This short shaft brings the drive for the tool flange into a robot's wrist: a belt pulley on its outer end, a bevel pinion on its inner end.

Distances run outward from the back of the pinion.
- Pinion: 8 H7 bore, 13.5 mm long, with a 3 mm cross hole 3.5 mm inward of its back.
- Two ball bearings, 12 × 24 × 6, at 1 to 7 mm and 11 to 17 mm, pressed on.
- Lip seal for a 12 mm shaft, at 18.5 to 23.5 mm.
- Pulley: 10 mm bore with a 3 mm keyway, from 26 to 37.5 mm, set by a 0.5 mm shim in front of it and clamped by a washer and M4 screw.

The mating bevel gear turns just beyond the pinion's inner end, so nothing may stick out there. Peak torque is 2.9 N m, both ways, at up to 1,300 rpm. Grease inside, dust outside. 400 a year.

The shaft steps down from the middle, so each part slides on from its own end. It is turned from C45, and its seats are ground.

A 15 mm collar, 4 mm long, keeps the two bearings apart on their 12 mm seats. The outer 12 mm length runs on under the seal. That land is induction-hardened to 55 HRC, because dust in a lip seal wears soft steel. Its outer corner has a chamfer of only 0.3 mm, down to 11.4 mm, which would catch the seal's lip: that is about 11 mm wide before it is stretched. A full lead-in would take away the shoulder that the shim needs, so the seal goes on over a tapered fitting sleeve, 10 mm inside and 12 mm outside, held against that shoulder.

The inner end is 8 mm and stops 1 mm short of the end of the pinion's bore, clear of the mating gear. There is no room for a screw, so a 3 mm pin through both holds the pinion. It carries 2.9 / 0.008 = 360 N at each side, about a tenth of what a coiled spring pin of that size bears. The shaft at the pin hole sees 42 MPa in torsion: 2,900 / (π × 8³ / 16 - 3 × 8² / 6). The pinion's teeth also bend it there. At their mean radius of 8.3 mm they push with 2,900 / 8.3 = 350 N, 8 mm inward of the hole: 350 × 8 / (π × 8³ / 32 - 3 × 8² / 6) = 153 MPa, reversed at every turn. The hole's edge raises that to about 250 MPa. Quenched and tempered C45 lasts about 350 MPa in reversed bending, so the shaft is turned from bar in that state.

The outer end is 10 mm, with a keyseat 10 mm long and 1.8 mm deep, and an M4 thread. It ends 0.5 mm inside the pulley, so the washer clamps the pulley and not the shaft.

The part in build123d (millimetres):

```python
"""Cross shaft. It lies along x, with outward toward +x, and the back of the pinion is at x = 72."""

import math
from typing import NamedTuple
from build123d import *

CENTRE = [(0, 0)]
CUT = Mode.SUBTRACT
WAYS = {"X": Vector(1, 0, 0), "Y": Vector(0, 1, 0), "Z": Vector(0, 0, 1)}
PITCH = {3: 0.5, 4: 0.7, 5: 0.8, 6: 1.0, 8: 1.25, 10: 1.5, 12: 1.75, 14: 2.0}


class Bore(NamedTuple):
    """Round holes, cut from one side, from level top to level floor. Spots are the two other coordinates, in the order x, y, z."""
    side: str
    d: float
    top: float
    floor: float
    spots: list = CENTRE
    kind: str = "mill"  # mill, fit (H7), drill, spot (flat-bottomed drill), ream, tap, or lead (only the chamfer, on a seat that is bored from its other end)
    lead: float = 0  # chamfer at the mouth
    slope: float = 45  # of the chamfer, from the axis
    swing: float = 0  # the holes are turned so far about the x axis


class Slot(NamedTuple):
    """An end mill's width from spot a to spot b."""
    side: str
    d: float
    top: float
    floor: float
    a: tuple
    b: tuple


class Arc(NamedTuple):
    """An end mill's width along a circle of radius r about a spot, anticlockwise from angle a to angle b."""
    side: str
    d: float
    top: float
    floor: float
    at: tuple
    r: float
    a: float
    b: float


class Flat(NamedTuple):
    """A face that is cut back from level top to level floor within bounds (u0, u1, v0, v1)."""
    side: str
    top: float
    floor: float
    bounds: tuple
    pad: bool = False  # it stands between walls


class Turning(NamedTuple):
    """A stepped round piece. Each step is (diameter, level at which it ends), counted up from start."""
    axis: str
    start: float
    outside: list
    inside: list = ()
    chamfer: float = 0.5


class Gear(NamedTuple):
    module: float
    teeth: int
    start: float
    end: float
    shift: float = 0
    backlash: float = 0.06

    @property
    def tip(self):
        return self.module * (self.teeth + 2 + 2 * self.shift)


class Pulley(NamedTuple):
    """HTD 5M teeth, from the open end of the grooves to the flange."""
    teeth: int
    start: float
    end: float

    @property
    def tip(self):
        return round(5 * self.teeth / math.pi - 1.14, 2)


def point(axis, level, u=0, v=0):
    return Vector({"X": (level, u, v), "Y": (u, level, v), "Z": (u, v, level)}[axis[-1]])


def sign(side):
    return -1 if side[0] == "-" else 1


def way(side):
    return WAYS[side[-1]] * sign(side)


def polar(r, angle, at=(0, 0)):
    return at[0] + r * math.cos(math.radians(angle)), at[1] + r * math.sin(math.radians(angle))


def rectangle(u0, u1, v0, v1, r=0):
    return [(u0, v0, r), (u1, v0, r), (u1, v1, r), (u0, v1, r)]


def contour(points, radii):
    """A closed wire through the points, each corner rounded by its radius, or chamfered if that is negative."""
    corners = []
    for k, (p, r) in enumerate(zip(points, radii)):
        back, on = (points[k - 1] - p).normalized(), (points[(k + 1) % len(points)] - p).normalized()
        half = math.radians(back.get_angle(on)) / 2
        run = r / math.tan(half) if r > 0 else -r
        corners.append((p + back * run, p + (back + on).normalized() * (r / math.sin(half) - r) if r > 0 else None, p + on * run))
    edges = []
    for (start, middle, end), (following, _, _) in zip(corners, corners[1:] + corners[:1]):
        if middle is not None:
            edges.append(Edge.make_three_point_arc(start, middle, end))
        elif start != end:
            edges.append(Edge.make_line(start, end))
        if (following - end).length > 1e-6:
            edges.append(Edge.make_line(end, following))
    return Wire(edges)


def outline(axis, level, corners):
    """A sketch square to the axis, from corners (u, v) or (u, v, radius)."""
    return Face(contour([point(axis, level, *c[:2]) for c in corners], [c[2] if len(c) > 2 else 0 for c in corners]))


def wrap(axis, level, circles, inset=0):
    """A sketch drawn taut round circles (u, v, radius), anticlockwise; a negative radius is a hollow bend."""
    circles = [(u, v, r - inset) for u, v, r in circles]
    normals = [math.degrees(math.atan2(b[1] - a[1], b[0] - a[0]) - math.acos((a[2] - b[2]) / math.dist(a[:2], b[:2])))
               for a, b in zip(circles, circles[1:] + circles[:1])]

    def on(circle, angle):
        return point(axis, level, *polar(circle[2], angle, circle))

    edges = []
    for k, c in enumerate(circles):
        start, end = normals[k - 1], normals[k]
        sweep = (end - start) % 360 if c[2] > 0 else -((start - end) % 360)
        edges.append(Edge.make_three_point_arc(on(c, start), on(c, start + sweep / 2), on(c, end)))
        edges.append(Edge.make_line(on(c, end), on(circles[(k + 1) % len(circles)], end)))
    return Face(Wire(edges))


J6_PULLEY = Pulley(54, 99, 110)
J6_PULLEY_BLANK = Turning("X", 98, [(24, J6_PULLEY.start), (J6_PULLEY.tip, J6_PULLEY.end), (90, 112)], [(10, 109.5), (30, 112)], 0.3)
RING_GEAR, J6_PINION = Gear(1, 84, -69, -57, -0.4, 0.01), Gear(1, 12, -70, -55, 0.4, 0.01)
PINION_X = RING_GEAR.module * (RING_GEAR.teeth + J6_PINION.teeth) / 2
BEVEL_BACKS = (24, 22)
SHIM = 0.5
CROSS_BEARING = (12, 24, 6)
CROSS_BEARINGS = (73, 83)
CROSS_END, BEVEL_BORE, KEYED_D = J6_PULLEY_BLANK.inside[0][1] - 0.5, 8, 10
# Turned from quenched and tempered C45 bar. The 12 mm land under the seal is induction-hardened to 55 HRC, then ground.
# The seal goes on over a tapered fitting sleeve, 10 inside and 12 outside, held against the land's outer shoulder
CROSS_SHAFT = Turning("X", PINION_X + 11.5, [(BEVEL_BORE - 0.01, PINION_X + BEVEL_BACKS[0]), (CROSS_BEARING[0], CROSS_BEARINGS[0] + CROSS_BEARING[2]), (15, CROSS_BEARINGS[1]),
                                             (CROSS_BEARING[0], J6_PULLEY_BLANK.start - SHIM), (KEYED_D - 0.01, CROSS_END)], chamfer=0.3)
CROSS_TAP, CROSS_KEY = Bore("+X", 4, CROSS_END, CROSS_END - 9, kind="tap"), (3, 98, 108)
CROSS_PIN = Bore("+Z", 3, BEVEL_BORE / 2, -BEVEL_BORE / 2 - 0.5, [(PINION_X + 20.5, 0)], "ream")


def pad(sketch, axis, length, mode=Mode.ADD, taper=0):
    extrude(sketch, abs(length), dir=WAYS[axis[-1]] * math.copysign(1, length), taper=taper, mode=mode)


def slab(axis, circles, a, b, mode=Mode.ADD, inset=0, taper=0):
    """Extrudes a wrap of circles from level a to level b."""
    pad(wrap(axis, a, circles, inset), axis, b - a, mode, taper)


def half_section(axis, profile):
    return Face(contour([point(axis, c[1], c[0] / 2) for c in profile], [c[2] if len(c) > 2 else 0 for c in profile]))


def turn(axis, profile, at=(0, 0), mode=Mode.ADD):
    """Revolves a profile of (diameter, level) or (diameter, level, radius) about the axis."""
    revolve(half_section(axis, profile).moved(Pos(point(axis, 0, *at))), Axis(point(axis, 0, *at), WAYS[axis[-1]]), mode=mode)


def stepped_line(t, steps, outward):
    """The (diameter, level) corners of one side of a turning, its outer corners chamfered."""
    line, level = [], t.start
    for k, (d, end) in enumerate(steps):
        for at, neighbour, inward in ((level, k - 1, 1), (end, k + 1, -1)):
            drop = (d - steps[neighbour][0]) * outward / 2 if 0 <= neighbour < len(steps) else math.inf
            c = min(t.chamfer, drop / 2) if drop > 0.3 else 0
            line += [(d - 2 * c * outward, at), (d, at + c * inward)][::inward] if c else [(d, at)]
        level = end
    return line


def lathe(t):
    inside = stepped_line(t, t.inside, -1) if t.inside else [(0, t.start), (0, t.outside[-1][1])]
    turn(t.axis, stepped_line(t, t.outside, 1) + inside[::-1])


def tap_drill(d):
    return round(d - PITCH[d] + 0.001, 1)


def drilled_to(b):
    """The level to which the drill runs at full diameter."""
    return b.floor - sign(b.side) * {"tap": 2.5 * PITCH.get(b.d, 0), "ream": 1.5}.get(b.kind, 0)


def drill_size(b):
    return tap_drill(b.d) if b.kind == "tap" else round(b.d - 0.2, 2) if b.kind == "ream" else b.d


def hole_profile(b):
    s = sign(b.side)
    profile = [(0, b.top), (b.d + 2 * b.lead, b.top), *([(b.d, b.top - s * b.lead / math.tan(math.radians(b.slope)))] if b.lead else []), (b.d, b.floor)]
    if b.kind in ("tap", "ream"):
        profile += [(drill_size(b), b.floor), (drill_size(b), drilled_to(b))]
    tip = 0.182 * drill_size(b) if b.kind in ("tap", "ream", "drill") else 0
    return profile + [(0, drilled_to(b) - s * tip)]


def cutters(f):
    """What a feature takes away."""
    if isinstance(f, Flat):
        return [Solid.extrude(outline(f.side, f.floor, rectangle(*f.bounds)), way(f.side) * (abs(f.top - f.floor) + 1))]
    if isinstance(f, Slot):
        return [Solid.extrude(wrap(f.side, f.floor, [(*f.a, f.d / 2), (*f.b, f.d / 2)]), way(f.side) * (abs(f.top - f.floor) + 1))]
    if isinstance(f, Arc):
        ends = [polar(f.r, a, f.at) for a in (f.a, f.b)]
        rims = [[polar(f.r + s * f.d / 2, a, f.at) for a in (f.a, (f.a + f.b) / 2, f.b)] for s in (1, -1)]
        caps = [(rims[0][k], polar(f.d / 2, a, end), rims[1][k]) for k, a, end in zip((0, 2), (f.a - 90, f.b + 90), ends)]
        edges = [Edge.make_three_point_arc(*[point(f.side, f.floor, *s) for s in spots]) for spots in rims + caps]
        return [Solid.extrude(Face(Wire(edges)), way(f.side) * (abs(f.top - f.floor) + 1))]
    tool = Solid.revolve(half_section(f.side, hole_profile(f)), 360, Axis((0, 0, 0), WAYS[f.side[-1]]))
    return [tool.moved(Rot(f.swing, 0, 0) * Pos(point(f.side, 0, *s))) for s in f.spots]


def machine(*features):
    """Cuts faces and holes."""
    if features:
        add([tool for f in features for tool in cutters(f)], mode=CUT)


def key_outline(key):
    width, a, b = key
    return [(a + width / 2, 0, width / 2), (b - width / 2, 0, width / 2)]


def key_floor(shaft, key):
    return shaft / 2 - 0.6 * key[0]


def at(side, level, u=0, v=0, spin=0):
    """A place on a face, with z pointing out to that side."""
    across = WAYS["Y"] if side[-1] == "X" else WAYS["X"]
    return Location(Plane(point(side, level, u, v), across, way(side))) * Rot(0, 0, spin)


def on(frame, side, level, spots, part):
    return [frame * at(side, level, *s) * part for s in spots]


with BuildPart() as p:
    lathe(CROSS_SHAFT)
    machine(CROSS_TAP, CROSS_PIN)
    slab("Y", key_outline(CROSS_KEY), key_floor(KEYED_D, CROSS_KEY), KEYED_D, CUT)

result = p.part
```
